- Connects a screw clamp to a round pin that plugs in from below; 8 A.
- Datum: screw axis, at the level of the clamp's flat brass roof. The roof is 3.8 mm wide, from 1.85 mm before the axis to 2.85 behind; an M2.5 screw passes down through it.
- Pin: Ø1.3 mm, vertical, 5.0 mm behind the axis, its tip at least 0.35 mm above datum. Long pins pass on upwards, so nothing may lie above them. A Ø1.45 hole guides the pin below.
- Each pin goes in with at most 5.5 N and comes out with at least 1 N.
- Room behind the clamp: 3.77 mm wide (above datum 3.37, and 3.43 over the roof), from 3.95 mm below datum to 0.33 above, and back to 6.65 mm behind the axis (6.35 in the top 0.85 mm below datum).
- Wire ends pushed through the clamp, 1.9 to 4.75 mm below datum, must not pass this part; lower than 3.95 mm the housing already stops them.
- Yearly need: 2.4 million.

Spring and conductor in one strip saves a joint, so I use phosphor bronze, 0.3 mm thick and tin plated. A progressive die cuts it and a multi-slide closes the loop. Bends have 0.6 mm inside radius, twice the thickness.

The tongue lies on the roof, for soldering, with a 2.6 mm hole for the screw. Behind the clamp the strip turns down as the front jaw, which also stops the wire. It is 2.2 mm wide, giving 0.66 mm² for 8 A.

The strip then runs round the pin as a loop 3.6 mm wide with a 1.6 mm slot, and rises as the rear jaw. Both jaws lean inwards going up, so they guide the pin between them, and the space above stays open.

The free gap is 0.9 mm, so the pin opens it by 0.4 mm. I estimate 4 N a side, which gives 2 × 4 × 0.17 = 1.4 N withdrawal. The rear bend then works close to the bronze's elastic limit; grip and set are to be tested.

CAD program (CadQuery, mm):

```python
"""Socket spring. One strip bent to an S; its jaws hold the pin fore and aft. Origin: on the screw's axis, under the tongue."""

from math import cos, radians, sin
import cadquery as cq

screw_y = -7.25
pin_y = -2.25
body_h = 6
body_l = 4.7
body_y, body_z = -9.1, 0.65  # front face and underside
roof_z = body_z + body_h
socket_t, socket_r = 0.3, 0.6
tongue_w, jaw_w, loop_w = 3.3, 2.2, 3.6  # the front jaw is also the wire stop
jaw_gap = 0.9  # for a 1.3 mm round pin: 4 N on each side
jaw_front = 0.6  # from the pin's axis to the front jaw
front_lean, rear_lean, rear_rise = 34, 22, 0.3  # the rear jaw sinks level with the front one as it opens
loop_z = 2.9  # underside of the loop
pass_w, pass_over, bridge_l = 1.6, 0.3, 0.8  # the pin's slot, its run up the rear jaw, and the metal beyond it
eye_taper = 0.7  # from the front jaw's width to the loop's
lip_l, lip_flare = 0.3, 15
jaw_r = socket_r + socket_t / 2
tongue_l = pin_y - jaw_front - socket_r - socket_t - body_y
front_l, rear_l = ((roof_z - loop_z + rise - 2 * jaw_r * (1 + sin(radians(a)))) / cos(radians(a))
                   for a, rise in ((front_lean, 0), (rear_lean, rear_rise)))
front_run, rear_run = (run * sin(radians(a)) + jaw_r * (1 - 2 * cos(radians(a))) for a, run in ((front_lean, front_l), (rear_lean, rear_l)))
loop_l = front_run + jaw_gap + socket_t + rear_run  # the loop's flat
eye_l = front_run + jaw_front + socket_t / 2  # its part in front of the pin's axis
screw_hole_d = 2.6  # in the tongue

# the strip's middle line: (length, 0) for a straight, (radius, angle) for a bend
strip = [
    (tongue_l, 0),  # tongue
    (jaw_r, -(90 + front_lean)),  # front crown
    (front_l, 0),  # front jaw
    (jaw_r, 90 + front_lean),  # front foot
    (eye_l, 0),  # eye
    (loop_l - eye_l, 0),  # straps
    (jaw_r, 90 + rear_lean),  # rear foot
    (pass_over, 0),  # root
    (bridge_l, 0),  # bridge
    (rear_l - pass_over - bridge_l, 0),  # rear jaw
    (jaw_r, -(rear_lean + lip_flare)),  # rear crown
    (lip_l, 0),  # lip
]
straps, bridge = 5, 8  # places in the strip

# y, z and heading at the start, middle and end of each piece
y, z, heading = body_y - screw_y, socket_t / 2, 0
stations = [(y, z, heading)]
for size, turn in strip:
    chord = 2 * size * sin(radians(abs(turn) / 4)) if turn else size / 2
    for _ in range(2):
        y += chord * cos(radians(heading + turn / 4))
        z += chord * sin(radians(heading + turn / 4))
        heading += turn / 2
        stations.append((y, z, heading))


def bent(first, last, width):
    """The strip's pieces from first up to, not including, last."""
    left, right = ([(y - s * sin(radians(a)), z + s * cos(radians(a))) for y, z, a in stations[2 * first:2 * last + 1]]
                   for s in (socket_t / 2, -socket_t / 2))
    turns = [turn for _, turn in strip[first:last]]
    outline = cq.Workplane("YZ").moveTo(*right[0])
    for side, bends in ((left, turns), (right[::-1], turns[::-1])):
        outline = outline.lineTo(*side[0])
        for turn, middle, end in zip(bends, side[1::2], side[2::2]):
            outline = outline.threePointArc(middle, end) if turn else outline.lineTo(*end)
    return outline.close().extrude(width / 2, both=True)


socket = (
    bent(0, len(strip), jaw_w)
    .union(bent(straps, bridge + 1, loop_w))
    .cut(bent(straps, bridge, pass_w))
)

# the front jaw widens into an eye round the pin
side = [(jaw_w / 2, -eye_l), (loop_w / 2, eye_taper - eye_l), (loop_w / 2, 0)]
pin_plane = cq.Workplane("XY", origin=(0, pin_y - screw_y, loop_z - roof_z))
eye = pin_plane.polyline(side + [(-u, v) for u, v in side[::-1]]).close().extrude(socket_t)
socket = socket.union(eye).cut(pin_plane.circle(pass_w / 2).extrude(socket_t))

tongue = (
    cq.Workplane("XY", origin=(0, body_y - screw_y, 0))
    .box(tongue_w, body_l, socket_t, centered=(True, False, False))
)
screw_hole = cq.Workplane("XY").circle(screw_hole_d / 2).extrude(socket_t)
result = socket.union(tongue).cut(screw_hole)
```
